Core of a crawler's camera head: it carries four lamps and the drive that rolls the camera. Datum: roll axis at the back face; depth forward, y across, z up.

- Carrier behind: four M4 screws at y ±20, z -8 and 22; two 3 mm dowels at y ±20, z 43.
- Front cover, at depth 18: holds the windows and the spindle's bearings; needs a seal and exact location.
- Lamps: four seats, 19 x 28 mm, at y ±18, z ±43, backs at depth 12.5; 6 W each. Wires end in the carrier's dry room, z -12 to 57.
- Roll drive: motor 20 mm at z 40.8, with two M2.5 screws at y ±7.5, idler at z 27.2, a 42.4 mm wheel on the axis; its 32 mm clutch reaches back to depth 7.6. A 12.5 mm slip ring passes through; its flange lies on the back face, with three M2 screws on an 18 mm circle.
- Junction board, behind the back face in the dry room: two M2 screws at y ±11.5, z 15.5.
- Room: 72 mm below the axis.
- The head ahead weighs 2.3 kg, centred 150 mm out.
- 10 m of water outside, dry nitrogen at 0.5 bar inside; 200 a year.

Gears, lamps and wires share one flat housing, and the lamps' 24 W must get out, so I mill it from 6061-T6 plate and black anodise it.

The block is 76 x 138 x 18 mm, which keeps 3 mm free below. Its outline is waisted between the lamps. From the front a 5.5 mm pocket makes one floor at depth 12.5 for lamp seats and gears. A 33 mm bore goes deeper, to 6, for the clutch.

The motor enters from behind into a 21 mm bore and is screwed on from the front, against 4.5 mm of metal.

The upper lamps' wires run straight back. The lower lamps lie below the carrier's dry room, so their wires first climb past the wheel, in channels 9 mm deep under the gears, with a recess for a thin cover.

Two dowel holes at opposite corners locate the front cover, because it carries the spindle and so sets the gears' centres. An O-ring groove and twelve M2.5 threads follow the edge.

The part in CadQuery (millimetres):

```python
"""Light block. The origin is on the roll axis at the back face; forward is -x, so a depth of 18 is x = -18."""

import math
import cadquery as cq

SIDES = (-1, 1)
CARRIER_SOCKET_Z = 15.5
CARRIER_SCREWS = [(s * 20, z) for s in SIDES for z in (-8, 22)]
CARRIER_DOWELS = [(s * 20, 43) for s in SIDES]
LAMP_COVER_DOWELS = [(s * 35, s * 47) for s in SIDES]
BLOCK_T = 18
LAMP_FLOOR = -12.5
LAMP = (18, 43)
LAMPS = [(s * LAMP[0], t * LAMP[1]) for s in SIDES for t in SIDES]
LAMP_HOLES = 11
LAMP_PADS = (5, 7.5)
LAMP_COVER_SCREWS = [(s * y, t * z) for y, z in ((32, 63.5), (13, 65), (30.2, 21)) for s in SIDES for t in SIDES]
WIRE_Y, WIRE_HOLE, WIRE_EXIT_Z, WIRE_CHANNEL, LINK_CHANNEL_DEPTH = LAMP[0] - LAMP_PADS[0], 3, -9, (3.2, 9), 4
WIRE_COVER, WIRE_COVER_Z, WIRE_COVER_T, WIRE_COVER_SCREWS = (34, 17), -20, 1, [(s * 6, -25.5) for s in SIDES]
FINE_MODULE = 0.8
PINION_TEETH = 17
HEAD_WHEEL_TEETH = 51
ROLL_IDLER_Z = FINE_MODULE * (HEAD_WHEEL_TEETH + PINION_TEETH) / 2
ROLL_MOTOR_Z = ROLL_IDLER_Z + FINE_MODULE * PINION_TEETH
ROLL_MOTOR_X = -8
ROLL_ROOM = (33, -6)
HEAD_MOTOR_D = 20
HEAD_MOTOR_HOLES = 7.5
JUNCTION_HOLES = [(s * 11.5, 0) for s in SIDES]
PITCHES = {2: 0.4, 2.5: 0.45, 3: 0.5, 4: 0.7, 5: 0.8, 6: 1, 8: 1, 10: 1.5, 12: 1.5, 16: 1.5, 20: 1.5}
CLEAR = {2: 2.4, 2.5: 2.9, 3: 3.4, 4: 4.5, 5: 5.5, 6: 6.6}
GROOVES = {1.5: (2.1, 1.1), 2: (2.7, 1.5)}  # cord: width and depth of its groove


def across(at):
    """The workplane square to the x axis. Its coordinates are y, z."""
    return cq.Workplane("YZ", origin=(at, 0, 0))


def outline(at, *corners):
    """A closed wire through corners (y, z, radius)."""
    points = [cq.Vector(c[0], c[1]) for c in corners]
    path = across(at)
    for k, (_, _, radius) in enumerate(corners):
        here = points[k]
        back, on = (points[k - 1] - here).normalized(), (points[(k + 1) % len(points)] - here).normalized()
        half = math.acos(max(-1, min(1, back.dot(on)))) / 2
        start = here + back * (radius / math.tan(half))
        middle = here + (back + on).normalized() * (radius / math.sin(half) - radius)
        end = here + on * (radius / math.tan(half))
        path = path.lineTo(start.x, start.y) if k else path.moveTo(start.x, start.y)
        path = path.threePointArc((middle.x, middle.y), (end.x, end.y))
    return path.close()


def about_u(*half):
    """Corners on one side of the u axis, followed by their mirror images."""
    return [*half, *((c[0], -c[1], *c[2:]) for c in reversed(half))]


def about_v(*half):
    return [*half, *((-c[0], *c[1:]) for c in reversed(half))]


def holes(start, end, d, spots=((0, 0),)):
    return across(start).pushPoints(spots).circle(d / 2).extrude(end - start)


def tapped(start, end, size, spots):
    """Blind threads from start to end, drilled three pitches deeper."""
    drilled = end + math.copysign(3 * PITCHES[size], end - start)
    return holes(start, drilled, size - PITCHES[size], spots).union(holes(start, end, size, spots))


def sunk(start, seat, end, size, head, spots):
    """Clearance holes from start to end, counterbored as far as the seat."""
    return holes(start, end, CLEAR[size], spots).union(holes(start, seat, head, spots))


def block_outline(at):
    return outline(at, *about_v(*about_u((5, 64, 4.5), (11, 69, 4), (38, 69, 9), (38, 36, 6), (33, 28, 6))[::-1]))


def block_seal(at):
    return outline(at, *about_v(*about_u((31, 60, 7), (31, 31, 6), (26.5, 25, 6))[::-1]))


def groove(at, cord):
    """The groove for an O-ring that lies along the seal's path in the front face."""
    width, depth = GROOVES[cord]
    inside = block_seal(at).offset2D(-width / 2).extrude(depth)
    return block_seal(at).offset2D(width / 2).extrude(depth).cut(inside)


def wire_cover(start, end, play=0):
    return (
        across(start)
        .center(0, WIRE_COVER_Z)
        .rect(WIRE_COVER[0] + 2 * play, WIRE_COVER[1] + 2 * play)
        .extrude(end - start)
        .edges("|X")
        .fillet(4 + play)
    )


LAMP_SCREWS = [(y, z + s * LAMP_HOLES) for y, z in LAMPS for s in SIDES]
JUNCTION_SCREWS = [(y, CARRIER_SOCKET_Z + z) for y, z in JUNCTION_HOLES]

motor_screws = [(s * HEAD_MOTOR_HOLES, ROLL_MOTOR_Z) for s in SIDES]
(width, depth), near, far = WIRE_CHANNEL, LAMP[1] - LAMP_PADS[1], LAMP[1] + LAMP_PADS[1]

block = (
    block_outline(-BLOCK_T)
    .extrude(BLOCK_T)
    .cut(groove(-BLOCK_T, 1.5))
    .cut(tapped(-BLOCK_T, 7.8 - BLOCK_T, 2.5, LAMP_COVER_SCREWS))
)

# seats for the lamps and the roll drive
slip_ring_screws = across(ROLL_ROOM[1]).polarArray(18 / 2, 30, 360, 3).circle(2 / 2).extrude(-ROLL_ROOM[1])
block = (
    block.cut(block_seal(-BLOCK_T).offset2D(-2.5).extrude(LAMP_FLOOR + BLOCK_T))
    .cut(tapped(LAMP_FLOOR, LAMP_FLOOR + 5.2, 2, LAMP_SCREWS))
    .cut(holes(LAMP_FLOOR, ROLL_ROOM[1], ROLL_ROOM[0]))
    .cut(holes(-BLOCK_T, 6.5 - BLOCK_T, 3, LAMP_COVER_DOWELS))
    .cut(holes(0, -6.5, 3, CARRIER_DOWELS))
    .cut(holes(LAMP_FLOOR, 0, 12.6))
    .cut(slip_ring_screws)
    .cut(sunk(LAMP_FLOOR, -8, 0, 4, 8, CARRIER_SCREWS))
    .cut(holes(LAMP_FLOOR, LAMP_FLOOR + 7, 4, [(0, ROLL_IDLER_Z)]))
    .cut(holes(0, ROLL_MOTOR_X, HEAD_MOTOR_D + 1, [(0, ROLL_MOTOR_Z)]))
    .cut(holes(0, LAMP_FLOOR, 7.05, [(0, ROLL_MOTOR_Z)]))
    .cut(sunk(LAMP_FLOOR, LAMP_FLOOR + 2.7, ROLL_MOTOR_X, 2.5, 5, motor_screws))
    .cut(tapped(0, -5.2, 2, JUNCTION_SCREWS))
)

# ways for the lamps' wires and for the gas
wire_channels = (
    across(LAMP_FLOOR)
    .pushPoints([(s * WIRE_Y, (WIRE_EXIT_Z - near) / 2) for s in SIDES])
    .slot2D(near + WIRE_EXIT_Z + width, width, 90)
    .extrude(depth)
)
link_channel = across(LAMP_FLOOR).center(0, -far).slot2D(2 * WIRE_Y + width, width).extrude(LINK_CHANNEL_DEPTH)
block = (
    block.cut(holes(0, LAMP_FLOOR, WIRE_HOLE, [(s * WIRE_Y, z) for s in SIDES for z in (WIRE_EXIT_Z, near, far)]))
    .cut(wire_channels)
    .cut(link_channel)
    .cut(wire_cover(LAMP_FLOOR, LAMP_FLOOR + WIRE_COVER_T, 0.2))
    .cut(tapped(LAMP_FLOOR + WIRE_COVER_T, LAMP_FLOOR + 5, 2, WIRE_COVER_SCREWS))
)

result = block
```
